Design the holder in which a removable jib stands at the top of a square mast. One is made a year.

Heights count from the top face of the mast's cap, a 10 mm steel plate with an 89.1 mm hole, which carries your part.

- The jib's upright leg is round tube, 76.1 mm across, and may come 1% over size. It reaches down to −210. A collar on it, 88.9 mm across, must land at +70.
- A square neck, 40 mm high and 90 mm inside, stands on the cap. Two of its walls, the front one and (seen from there) the right one, touch your part. Each is 5 mm thick and has an M10 thread at +20, through which a clamp bolt passes.
- An M12 index plunger with 31 mm of thread enters from the right at +54 and locks the jib's direction. It sits in a tapped boss, 25 mm long, that is welded to your part.
- Below the cap there is a clear space 128 mm square.

A 1,000 N user hangs 890 mm in front of the mast's axis. A fall may multiply that by four.

The jib brings 1,000 N × 0.89 m = 890 N m. The longer the grip, the smaller the side forces, so the socket is 300 mm long: from 70 mm above the cap, where the collar lands, to 230 below it. A loose jib bears over 280 mm, and the forces at the two ends are 890 / 0.28 = 3.2 kN. A clamped one leans on the front bolt at +20 instead of the tube's upper edge. It bears over 230 mm, and the forces are 890 / 0.23 = 3.9 kN.

The part is S235 tube, 88.9 mm outside, which fits the cap's hole and welds to it. This tube too may come 1% over size, at 89.8 mm; it is then turned down to 88.9. It is bored to 77 mm, because a jib tube 1% over size measures 76.9. The wall left is 6 mm. Under the cap the tube is a cantilever: 3.9 kN × 200 mm / 30,000 mm³ = 26 MPa, or 104 in a fourfold fall.

A normal jib has 0.9 mm of play in that bore. Two M10 threads at right angles, at +20, let the clamp bolts push it against the far side. The front bolt then carries the 3.9 kN, or 15.6 in a fourfold fall. Its thread is cut through the neck's 5 mm wall and the tube's 6 in one pass, after welding. On the 230 mm² that 11 mm of thread offer, that is 68 MPa in shear, and S235 yields at 136. Should the thread give, the jib moves 0.9 mm and lands on the tube. An M12 thread at +54 takes the plunger.

CAD program (OpenSCAD, mm):

```openscad
// Jib socket.
//
// Its lower end lies at z = 0, so the top face of the mast's cap is at z = 230. The front is -y, and the right is +x.
// MAST_TOP, SOCKET_Z, SOCKET_TOP and JIB_LOCK_Z count from the floor.

$fn = 192;

MAST_TOP = 1650;
NECK_H = 40;
SOCKET_D = 88.9;
SOCKET_Z = 1420;
SOCKET_TOP = 1720;
SOCKET_BORE = 77;
JIB_LOCK_Z = 1704;
eps = 0.01;

module round_tube(d, bore, length) {
    difference() {
        cylinder(d = d, h = length);
        translate([0, 0, -eps])
            cylinder(d = bore, h = length + 2 * eps);
    }
}

// A radial hole from the socket's outside towards its axis; angle 0 is the right.
module hole(angle, z, d, depth) {
    rotate([0, 0, angle])
        translate([SOCKET_D / 2 + eps, 0, z])
            rotate([0, -90, 0])
                cylinder(d = d, h = depth + eps);
}

difference() {
    round_tube(SOCKET_D, SOCKET_BORE, SOCKET_TOP - SOCKET_Z);
    for (angle = [0, -90])  // clamp bolts
        hole(angle, MAST_TOP + NECK_H / 2 - SOCKET_Z, 10, 10);
    hole(0, JIB_LOCK_Z - SOCKET_Z, 12, 10);
}
```
